- Turns air pressure into torque in a rotary actuator, over 180 degrees, and carries the driven load.
- Measured from the chamber's middle: the chamber is 54 mm in bore and ±20 mm long. Rubber bonded to the vane needs 2 mm between steel and every wall.
- A fixed seal rubs on a 20 mm hub.
- O-rings 16 x 2 mm sit in 16.2 mm throats, 20 to 24.6 mm out at each end.
- Bearings with a 12 mm bore lie 25 to 33 mm out. They must slide off by hand and take thrust.
- Drive end: 12 g6, tip at 74.5 mm, key 4 x 4 x 20 mm starting 5 mm from the tip, in line with the vane.
- Other end: 11.9 mm, tip at 54.5 mm, four flats 10 mm across and 13 mm long.
- Loads: 1.0 MPa on one side of the vane, 11.4 N m, 245 N radial at mid-key, 196 N axial.
- Yearly need: 20,000.

Vane, hub and both ends are one forging in C45, then turned, milled, tempered and ground. A separate vane would need a joint that sees full torque in both directions.

The vane is 6 mm thick, 36 mm long and reaches 25 mm radius, which leaves the rubber its 2 mm. Above the R3 root, air acts on 15.5 x 40 mm. That bends the vane with 4.8 N m, and 4,800 / (36 x 6² / 6) = 22 MPa.

From the hub outward, each end steps down to a 16 mm land for the O-ring, a 15 mm shoulder and an 11.99 mm journal. A short taper from 15 to 16 mm leads the O-ring on. The shoulders stand 24.95 mm out, so the shaft has 0.1 mm of end play and pushes on one bearing at a time.

The keyway is closed at both ends and 0.02 mm tighter than the key, which therefore stays in place.

The model, in build123d:

```python
"""Vane shaft."""

from math import radians, tan
from build123d import *

BODY_L = 70
CHAMFER = 0.5
DRILL_POINT = 140
BORE_D, CHAMBER_L, HUB_D = 54, 40, 20
BEARING_ID = 12
BEARING_W = 8
JOURNAL_D = 11.99
BEARING_Z, END_PLAY = 25, 0.1  # inner face, from the body's middle
LAND_D = 16
LONG_D, LONG_END = JOURNAL_D, BODY_L / 2 + 39.5  # 12 g6
SHORT_D, SHORT_END = 11.9, BODY_L / 2 + 19.5
FLATS, FLATS_L = 10, 13
KEY_W = 4
KEY_L = 20
KEYWAY_DEPTH = 2.5
KEY_TIGHT = 0.02
KEY_Z = LONG_END - 5 - KEY_L / 2
JOURNAL_END = BEARING_Z + BEARING_W + 0.5
SHOULDER_D, SHOULDER_LEAD = 15, 0.9
SHOULDER_Z = BEARING_Z - END_PLAY / 2
CENTRE_D, CENTRE_ANGLE = 2.5, 60
VANE_T, VANE_ROOT_R = 6, 3
SEAL_ROOM = 2
VANE_TIP = BORE_D / 2 - SEAL_ROOM
VANE_L = CHAMBER_L - 2 * SEAL_ROOM


def turned(points):
    """A solid of revolution about z through (diameter, z) points."""
    with BuildPart() as solid:
        with BuildSketch(Plane.XZ):
            Polygon(*[(d / 2, z) for d, z in points], align=None)
        revolve(axis=Axis.Z)
    return solid.part


def point_length(d, angle=DRILL_POINT):
    return d / 2 / tan(radians(angle / 2))


def stem_profile(d, end):
    """One end of the shaft from its tip to the hub, as (diameter, z): drive end, journal, seal land."""
    lead_in = [(d, JOURNAL_END + CHAMFER), (JOURNAL_D, JOURNAL_END)] if d < JOURNAL_D else []
    return [(d - 2 * CHAMFER, end), (d, end - CHAMFER), *lead_in, (JOURNAL_D, SHOULDER_Z),
            (SHOULDER_D, SHOULDER_Z), (LAND_D, SHOULDER_Z - SHOULDER_LEAD), (LAND_D, VANE_L / 2)]


def vane_section():
    with BuildSketch() as section:
        Circle(HUB_D / 2)
        Rectangle(VANE_T, VANE_TIP, align=(Align.CENTER, Align.MIN))
        fillet([v for v in section.vertices() if 1 < v.Y < HUB_D / 2], VANE_ROOT_R)
    return section.sketch


section = vane_section()
long_stem, short_stem = (turned([(0, end - point_length(CENTRE_D, CENTRE_ANGLE)), (CENTRE_D, end), *stem_profile(d, end), (0, VANE_L / 2)])
                         for d, end in ((LONG_D, LONG_END), (SHORT_D, SHORT_END)))
with BuildPart() as flat:
    with Locations((FLATS, 0, FLATS_L - SHORT_END + FLATS / 2)):
        Box(FLATS, SHORT_D, 2 * FLATS_L, align=(Align.CENTER, Align.CENTER, Align.MAX))
    chamfer(flat.edges().group_by(Axis.Z)[-1].sort_by(Axis.X)[0], FLATS / 2)  # each flat runs out at 45 degrees
with BuildPart() as shaft:
    extrude(section, amount=VANE_L / 2, both=True)
    add(long_stem)
    add(short_stem, rotation=(180, 0, 0))
    with PolarLocations(0, 4):
        add(flat.part, mode=Mode.SUBTRACT)
    with BuildSketch(Plane.ZX.offset(BEARING_ID / 2 - KEYWAY_DEPTH)), Locations((KEY_Z, 0)):
        SlotOverall(KEY_L, KEY_W - KEY_TIGHT)
    extrude(amount=KEY_W, mode=Mode.SUBTRACT)

result = shaft.part
```
